Three steel screws fix a mains-voltage charger to an outdoor wall, each at the bottom of a round plastic well, 13 mm across, inside the enclosure. Each well has to be closed after mounting, so that damp from the wall stays out and the screw head is covered. Taking the well's mouth as datum, the top of the screw head lies 5 mm down, and the rim around the mouth is 16.6 mm across. The fitter presses the part in by hand, and it may have to come out again; 60,000 a year, −25 to 40 °C.

Pressing in by hand and sealing a moulded bore both call for rubber; EPDM keeps its spring in the cold.

The plug is 13 mm across, like the well, with a ring of 13.8 mm near its lower end. Only this narrow ring is squeezed, by 0.4 mm on the radius, so it seals without the push a full-length tight fit would need. Below the ring the plug tapers to 12 mm and finds the hole by itself. It is hollow from below, which lets the ring give way inwards.

It reaches 4.5 mm down and ends 0.5 mm above the screw head. A flange 16 mm across and 1.5 mm thick stops it at the mouth, stays within the well's rim and gives an edge to lift it by.

The press mould parts across the flange's rim, away from the sealing ring.

The part in CadQuery (millimetres):

```python
"""Screw cap."""

import cadquery as cq

WELL_D = 13

r, ring = WELL_D / 2, WELL_D / 2 + 0.4  # its sealing ring is squeezed in the well

result = (
    cq.Workplane("YZ")
    .polyline([
        (0, 1.5),
        (r + 1.5, 1.5),
        (r + 1.5, 0),
        (r, 0),
        (r, -1.5),
        (ring, -2.3),
        (ring, -3),
        (r - 0.5, -4.5),
        (r - 2, -4.5),
        (r - 2.2, 0),
        (0, 0),
    ])
    .close()
    .revolve(360, (0, 0, 0), (0, 1, 0))
)
```
